At the tip end of a pallet truck's push rod, this part passes 21 kN to a 16 mm pin held in two arm plates, which are 15.9 mm thick and stand 89 mm apart. The pin runs in two dry bushes, 18 mm outside and 20 mm long, and turns about 60° at each lift. The rod behind it is a steel box section 40 mm wide and 30 mm high, welded on with its end 15 mm from the pin's axis, and the room is 33 mm high; make 400 a year.

The pin is thin for its span, so the two bushes belong as far apart as the arm plates allow. That calls for a plain crossbar: 30 mm square S355 bar, sawn 87 mm long, with 1 mm of play at each plate.

With a bush at each end, the force acts about 19.5 mm from the middle of the arm plate, and the pin sees 10,500 × 19.5 / 402 = 510 MPa in bending. Bushes nearer the middle would raise that. Each bush bears 10,500 / (16 × 20) = 33 MPa.

The 18 mm bore runs right through, so both bushes share one axis. It is reamed after welding, since the weld pulls the bar, and a 0.5 mm lead-in at each end starts the bushes. The walls above and below the bore are 6 mm. The square bar matches the rod's height, and its flat side sits the right 15 mm from the pin without machining.

The part in build123d (millimetres):

```python
"""Rod head."""

from functools import cache
from build123d import *

T8 = 7.94
LEAD = 0.5
ROLLER_W = 65
BOGIE_IN = ROLLER_W / 2 + 1.4
CHEEK_IN = BOGIE_IN + T8 + 2.7  # from the bar's middle to the inner face of each arm plate
ROD_HEAD = 30
ROD_HEAD_L = 2 * CHEEK_IN - 2
CUT = Mode.SUBTRACT


def seat(d, at, t, plane=Plane.XZ, lead=LEAD):
    """A reamed seat through a piece t thick about that plane, with a lead-in on both faces."""
    r, z = d / 2, t / 2
    with Locations(plane), Locations(*at):
        add(turned((0, -z), (r + lead, -z), (r, lead - z), (r, z - lead), (r + lead, z), (0, z)), mode=CUT)


def outline(*points, mode=Mode.ADD):
    """A polygon; a third number rounds that corner."""
    add(rounded_polygon(points), mode=mode)


def rounded_polygon(points):
    turn = sum(a[0] * b[1] - a[1] * b[0] for a, b in zip(points, [*points[1:], points[0]]))
    with BuildSketch() as shape:
        Polygon(*[p[:2] for p in points[:: 1 if turn > 0 else -1]], align=None)
        for x, y, r in (p for p in points if len(p) == 3):
            fillet(shape.vertices().sort_by_distance((x, y, 0))[0], r)
    return shape.sketch


def turned(*profile):
    """A body of revolution about z from (radius, z) corners."""
    with BuildPart() as body:
        with BuildSketch(Plane.XZ):
            outline(*profile)
        revolve(axis=Axis.Z)
    return body.part


@cache
def make_rod_head():
    with BuildPart() as head:
        Box(ROD_HEAD, ROD_HEAD_L, ROD_HEAD)
        seat(18, [(0, 0)], ROD_HEAD_L)
    return head.part


result = make_rod_head()
```
